- Backs up the 4 mm plastic shell of the right thigh in a leg exoskeleton, so that the drive's force doesn't rest on plastic.
- Datum: the middle of the upper of two saddles on the thigh's outer side, 135 mm apart, each 38 x 16 mm. Both tops lie in one plane.
- Two M4 screws, 22 mm apart, enter each saddle, 3.8 degrees off square. The shell covers their heads.
- From a 48 mm flat on the saddles, the shell's outside turns round the back of the thigh in 36 degree bends of 32, 42 and 51 mm radius, with flats of 13 to 14 mm after them. They fan out upward by 3 degrees a bend.
- Four 5.5 mm nut barrels come through the shell: 55 and 122 mm below the datum on the flat after the first bend, 68 and 104 below on the flat after the third.
- The thigh presses on the back with up to 520 N, or 730 N if the hip stalls.
- Two a year.

The force lands behind the thigh, while the saddles are at its side, so this is a hook that tries to open. It must be stiff and still follow the shell. I take 4 mm 5052-H32, laser-cut flat and rolled to the shell's three bends; this alloy takes them without cracking.

It reaches 108 degrees round, far enough to stand behind the limb, and leaves the rest of the shell free to spring open. At the side it is 157 mm high and spans both saddles. It narrows to about 90 mm at the free end, where the moment is small. I leave it solid, because strength is short: I estimate 126 MPa at 520 N and 177 at 730 N. The typical yield is 193, but the sheet is sold to a minimum of about 160, so at a stall the cradle as drawn can be 11% over and bend for good. Before it is made, the sheet must go up to 5 mm, outward from the same inner face, which brings the 177 down to 113; the saddles then become 1 mm shorter and the nut barrels 1 mm longer. That needs a test.

The saddle screws are countersunk along their own slanted axes and lie 0.3 mm under the face, so the shell rests on flat metal. Four 5.6 mm holes take the nut barrels. The play is only 0.1 mm, less than the scatter of rolling, so they are drilled after it, through the holes of the shell clamped in place, and masked from the paint. It is painted white.

The part in CadQuery (millimetres):

```python
"""Right thigh cradle."""

import math
import cadquery as cq

SINK_D = {4: 8.96, 5: 11.2, 6: 13.44}   # ISO 10642
CLEAR = {3: 3.4, 4: 4.5, 5: 5.5, 6: 6.6, 8: 9}
SEAT_PITCH = 135
SEAT_SPREAD = 11
CRADLE_T, CRADLE_BENDS, SUNK_BY = 4, 3, 0.3       # the saddle screws' heads lie this far under the cradle's face, which slants
SHELL_HOLE = 5.6

# the thigh cuff; each bend round its back has an angle, an inner radius and the flat after it
WALL, OUT, SIDE, CONE = 4, (10, 19), 48, 0.084
BACK = [(36, 28, 13), (36, 38, 14), (36, 47, 14)]
CRADLE = [(20, -146, 10), (20, 11, 10), (-45, 11, 60), (-142, -50, 12), (-129, -140, 12), (-50, -156, 100)]
NUTS = [(0, -55), (0, -122), (2, -68), (2, -104)]


def pos(x, y=0, z=0):
    return cq.Location((x, y, z))


def rot(axis, angle):
    return cq.Location((0, 0, 0), axis, angle)


def rounded(corners):
    """The outline through corners (x, y, radius), counter-clockwise."""
    arcs = []
    for k, (x, y, r) in enumerate(corners):
        p = cq.Vector(x, y)
        a, b = ((cq.Vector(*corners[i % len(corners)][:2]) - p).normalized() for i in (k - 1, k + 1))
        reach = r / math.tan(a.getAngle(b) / 2)
        arcs.append(((p + a * reach).toTuple()[:2], (p + b * reach).toTuple()[:2]))
    outline = cq.Workplane("XY").moveTo(*arcs[-1][1])
    for start, end in arcs:
        outline = outline.lineTo(*start).tangentArcPoint(end, relative=False)
    return outline.close()


def folded(centre, turn):
    """Where a bend brings the sheet; its axis lies that high over the sheet's underside."""
    return pos(0, 0, centre) * rot((0, 1, 0), turn) * pos(0, 0, -centre)


def fanned(width, angle):
    """Across a flat whose two edges fan out upward by angle."""
    return pos(width / 2) * rot((0, 0, 1), -angle) * pos(width / 2)


def cuff_folds():
    """The folds round the back: the step across the flat before, angle, inner radius."""
    before = [(0, 0, SIDE / 2), *BACK]
    return [(fanned(-flat, -CONE * (last + angle) / 2), angle, radius) for (last, _, flat), (angle, radius, _) in zip(before, BACK)]


def bend_row(folds, wall):
    """Bends in a row along -X, folding up.

    Each is given by where it starts on the blank and on the piece, its turn, the height of its axis and its length."""
    blank, piece, bends = cq.Location(), cq.Location(), []
    for step, angle, radius in folds:
        centre, length = radius + wall, math.radians(angle) * (radius + wall / 2)
        bends.append((blank * step, piece * step, angle, centre, length))
        blank, piece = blank * step * pos(-length), piece * step * folded(centre, angle)
    return bends


def span_of(blank, line):
    """From and to where the Y axis of line crosses the blank."""
    axis = cq.Edge.makeLine(cq.Vector(0, -400, 0), cq.Vector(0, 400, 0))
    ys = [v.Y for v in axis.intersect(blank.moved(line.inverse)).Vertices()]
    return min(ys), max(ys)


def bent_strip(blank, wall, start, turn, centre, length):
    """A sector of a tube, with the edges that the blank has there."""
    spare = 1 / length
    sections = []
    for share in (-spare, 0, 0.2, 0.4, 0.6, 0.8, 1, 1 + spare):
        low, high = span_of(blank, start * pos(-share * length))
        corners = [(0, low, -1), (0, high, -1), (0, high, wall + 1), (0, low, wall + 1)]
        section = cq.Wire.makePolygon([cq.Vector(*c) for c in corners], close=True)
        sections.append(section.moved(folded(centre, share * turn)))
    return (
        cq.Workplane("YZ")
        .rect(800, wall, centered=(True, False))
        .revolve(turn, (0, centre), (1, centre))
        .intersect(cq.Workplane(obj=cq.Solid.makeLoft(sections)))
    )


def beyond(line):
    """All that lies past line, toward -X."""
    return cq.Workplane(obj=cq.Workplane("XY").box(1000, 1000, 100).translate((-500, 0, 0)).val().moved(line))


def bent_sheet(plate, wall, bends):
    """The flat plate after its row of bends."""
    blank = plate.faces("<Z").val()
    sheet = plate.cut(beyond(bends[0][0]))
    for k, (start, place, turn, centre, length) in enumerate(bends):
        end = start * pos(-length)
        flat = plate.intersect(beyond(end))
        if k + 1 < len(bends):
            flat = flat.cut(beyond(bends[k + 1][0]))
        strip = bent_strip(blank, wall, start, turn, centre, length)
        sheet = sheet.union(cq.Workplane(obj=strip.val().moved(place)))
        sheet = sheet.union(cq.Workplane(obj=flat.val().moved(place * folded(centre, turn) * end.inverse)))
    return sheet


def nut_places():
    """Where the shell nuts pass from the shell into the cradle; Z points toward the limb."""
    bends = bend_row(cuff_folds(), WALL)
    places = []
    for k, y in NUTS:
        _, place, turn, centre, _ = bends[k]
        to_middle = fanned(-BACK[k][2] / 2, -CONE * BACK[k][0] / 2)
        places.append(place * folded(centre, turn) * to_middle * pos(0, y))
    return places


def saddle_screw_places():
    """The tops of the saddle screws' heads in the cradle; they stand square to the link."""
    upper, lower = OUT
    taper = math.atan2(lower - upper, SEAT_PITCH)
    seats = [(way * SEAT_SPREAD, -k * SEAT_PITCH / math.cos(taper)) for k in (0, 1) for way in (-1, 1)]
    return [pos(x, y, CRADLE_T) * rot((1, 0, 0), math.degrees(taper)) * pos(0, 0, -SUNK_BY) for x, y in seats]


def sunk_hole(diameter, mouth, depth):
    """A countersunk hole down from the origin."""
    return (
        cq.Workplane("XZ")
        .polyline([(0, -depth), (diameter / 2, -depth), (diameter / 2, (diameter - mouth) / 2), (mouth / 2 + 1, 1), (0, 1)])
        .close()
        .revolve(360, (0, 0), (0, 1))
    )


def cradle():
    """The left one: X points forward, Y up and Z toward the limb; the origin lies on its outer face, at the middle of the upper saddle.

    The right one is its mirror image, so there X points backward."""
    folds = [(step, angle, radius + WALL) for step, angle, radius in cuff_folds()[:CRADLE_BENDS]]
    part = bent_sheet(rounded(CRADLE).extrude(CRADLE_T), CRADLE_T, bend_row(folds, CRADLE_T))

    screw = sunk_hole(CLEAR[4], SINK_D[4], 2 * CRADLE_T).val()
    for at in saddle_screw_places():
        part = part.cut(cq.Workplane(obj=screw.moved(at)))

    nut = cq.Workplane("XY").circle(SHELL_HOLE / 2).extrude(1.5 * CRADLE_T, both=True).val()
    for at in nut_places():
        part = part.cut(cq.Workplane(obj=nut.moved(pos(0, 0, CRADLE_T) * at)))
    return part


result = cradle().mirror("YZ")
```
